- Hand lever for a changeover switch on a cabinet door: hangs down at 0 and swings 90° each way. It must also point to the position chosen.
- Datum: the axis and the legend plate's face, z = 0, outward positive.
- Driver: its head stands up to z 14, with two upright flats 20 apart (19.7 at the top) and about 27 long. An M4 thread, 11.5 above the axis, runs from z 14 down to z 6.
- Legend plate: 88.5 square; marks above, left and right of the axis, from radius 34 outward; the one pointed to must stay readable.
- Reach: at most 100 from the axis. Switching may take up to 13 N m.
- Fingers must fit between grip and door.
- Worst load: a hand's 200 N at the grip's end, round the swing or straight out.
- Make 10,000 a year.

With the grip's end 87 mm from the axis, 13 N m takes 13/0.087 = 149 N, and the reach stays under 100 mm. The lever is moulded in PA6-GF30, hollow from behind to keep the walls thin.

- **Grip:** 21.5 mm wide, with its back 32 mm off the legend plate for the fingers. Three pockets leave 2.5 mm sides and a front up to 3 mm thick. A straight pull bends this section most where the pockets end: 200 × 56.5/485 mm³ = 23 MPa.
- **Flats:** they hold the driver's head over 13.6 mm of height. At 200 × 0.087 = 17.4 N m the pressure peaks at 6 × 17,400/(27² × 13.6), about 10.5 MPa.
- **Blade:** two crossed ribs brace its open hollow against twisting.
- **Screw:** one M4 × 40 goes in from the front through a post that rests on the driver. Its head lies 3 mm below the surface.
- **Knob:** 58 mm across, so the mark pointed to stays in view. The blade's nose above the axis is the pointer.

The model, in CadQuery:

```python
"""Lever."""

import cadquery as cq

DRAFT, WALL = 0.5, 2.5
KNOB_D, KNOB_TOP_D, KNOB_H, LEVER_Z = 58, 55.5, 12.5, 0.4
GRIP_W, GRIP_L, GRIP_BACK, GRIP_FRONT, BLADE_W, NOSE_Y = 21.5, 87, 32, 53, 27, 17.5
BRACE_Y, BRACE_T = -8, 1.8
LEVER_SCREW_Y = 11.5
LEVER_SCREW_Z = 46
HEAD_W = 20
HEAD_Z = 14
CENTRE = [(0, 0)]


def blocks(places, w, h, z0, z1, r=0):
    """Drafted ribs, pads or pockets, w x h at z0."""
    plan = cq.Sketch().push(places).rect(w, h).reset()
    if r:
        plan = plan.vertices().fillet(r).reset()
    return cq.Workplane("XY", origin=(0, 0, z0)).placeSketch(plan).extrude(z1 - z0, taper=DRAFT)


def rounds(places, d, z0, z1):
    """Drafted bosses or cored holes, d across at z0."""
    return (
        cq.Workplane("XY", origin=(0, 0, z0))
        .pushPoints(places)
        .circle(d / 2)
        .extrude(z1 - z0, taper=DRAFT)
    )


def blade():
    """Across the lever: flanks that flare toward the knob, and a crowned front."""
    half = GRIP_W / 2
    return (
        cq.Workplane("XZ", origin=(0, 2 * GRIP_L, 0))
        .moveTo(-BLADE_W / 2 - 0.2, LEVER_Z)
        .lineTo(BLADE_W / 2 + 0.2, LEVER_Z)
        .lineTo(BLADE_W / 2, KNOB_H)
        .threePointArc((half + 0.9, 22), (half + 0.1, GRIP_BACK))
        .lineTo(half - 0.1, GRIP_FRONT - 1.2)
        .threePointArc((0, GRIP_FRONT), (0.1 - half, GRIP_FRONT - 1.2))
        .lineTo(-half - 0.1, GRIP_BACK)
        .threePointArc((-half - 0.9, 22), (-BLADE_W / 2, KNOB_H))
        .close()
        .extrude(4 * GRIP_L)
        .edges("|Y")
        .edges(">Z")
        .fillet(1)
    )


r, top, under = KNOB_D / 2, KNOB_TOP_D / 2, GRIP_FRONT - 3
grip = [(0, -GRIP_L / 2)]

# the blade's nose is a cone
nose = (
    cq.Workplane("XZ")
    .polyline([(0, LEVER_Z), (top, LEVER_Z), (top, KNOB_H), (NOSE_Y + 3, GRIP_FRONT), (0, GRIP_FRONT)])
    .close()
    .revolve(360, (0, 0, 0), (0, 1, 0))
)

# its heel runs straight back
behind = (
    cq.Workplane("XY")
    .box(2 * KNOB_D, KNOB_D, GRIP_FRONT, centered=(True, False, False))
    .translate((0, -KNOB_D, 0))
)
heel = rounds(CENTRE, KNOB_D + 0.6, GRIP_BACK, LEVER_Z).intersect(behind)

lever = (
    nose.union(heel)
    .union(blocks(grip, KNOB_D, GRIP_L, GRIP_BACK, GRIP_FRONT))
    .intersect(blade())
)

# facet on the nose
facet = (
    cq.Workplane("YZ", origin=(-r, 0, 0))
    .polyline([(top, KNOB_H + 0.5), (r, GRIP_FRONT), (NOSE_Y, GRIP_FRONT)])
    .close()
    .extrude(KNOB_D)
)
lever = lever.cut(facet)

# knob
knob = (
    cq.Workplane("XZ")
    .polyline([(0, LEVER_Z), (r - 0.05, LEVER_Z), (top, KNOB_H), (0, KNOB_H)])
    .close()
    .revolve(360, (0, 0, 0), (0, 1, 0))
    .edges(">Z")
    .fillet(0.8)
)
lever = lever.union(knob)

# Hollow from behind, with flats for the driver
side_x = (HEAD_W + 5.5 + r) / 2
sides = rounds(CENTRE, 2 * (top - 2), LEVER_Z, KNOB_H - WALL).intersect(
    blocks([(-side_x, 0), (side_x, 0)], r, KNOB_D, LEVER_Z, KNOB_H - WALL)
)
lever = lever.cut(sides)

flank = [(HEAD_W / 2 + 0.1, LEVER_Z), (HEAD_W / 2 - 0.05, HEAD_Z + 0.5), (8.4, 28), (8.1, under)]
hollow = (
    cq.Workplane("XZ", origin=(0, r, 0))
    .polyline(flank + [(-x, z) for x, z in reversed(flank)])
    .close()
    .extrude(KNOB_D)
)
profile = (
    cq.Workplane("YZ", origin=(-r, 0, 0))
    .polyline([(3.5 - r, LEVER_Z), (top - 3.5, LEVER_Z), (top - 3.7, KNOB_H), (NOSE_Y - 2, under), (4 - r, under)])
    .close()
    .extrude(KNOB_D)
)
hollow = hollow.intersect(profile)

# crossed ribs keep the blade square under torque
brace = blocks(CENTRE, 2 * HEAD_W, BRACE_T, under, HEAD_Z + 0.5)
for angle in (45, -45):
    hollow = hollow.cut(brace.rotate((0, 0, 0), (0, 0, 1), angle).translate((0, BRACE_Y, 0)))
lever = lever.cut(hollow)

pockets = [(0, WALL - GRIP_L + 8.4 + 18.6 * k) for k in range(3)]
screw = [(0, LEVER_SCREW_Y)]
lever = (
    lever.cut(blocks(pockets, GRIP_W - 2 * WALL, 16.8, GRIP_BACK, under, r=1.5))
    .union(rounds(screw, 8.6, under, HEAD_Z))
    .union(rounds(screw, 11, under, LEVER_SCREW_Z - WALL))
    .cut(rounds(screw, 7.5, GRIP_FRONT, LEVER_SCREW_Z))
    .cut(rounds(screw, 4.9, HEAD_Z, LEVER_SCREW_Z))
)

result = lever
```
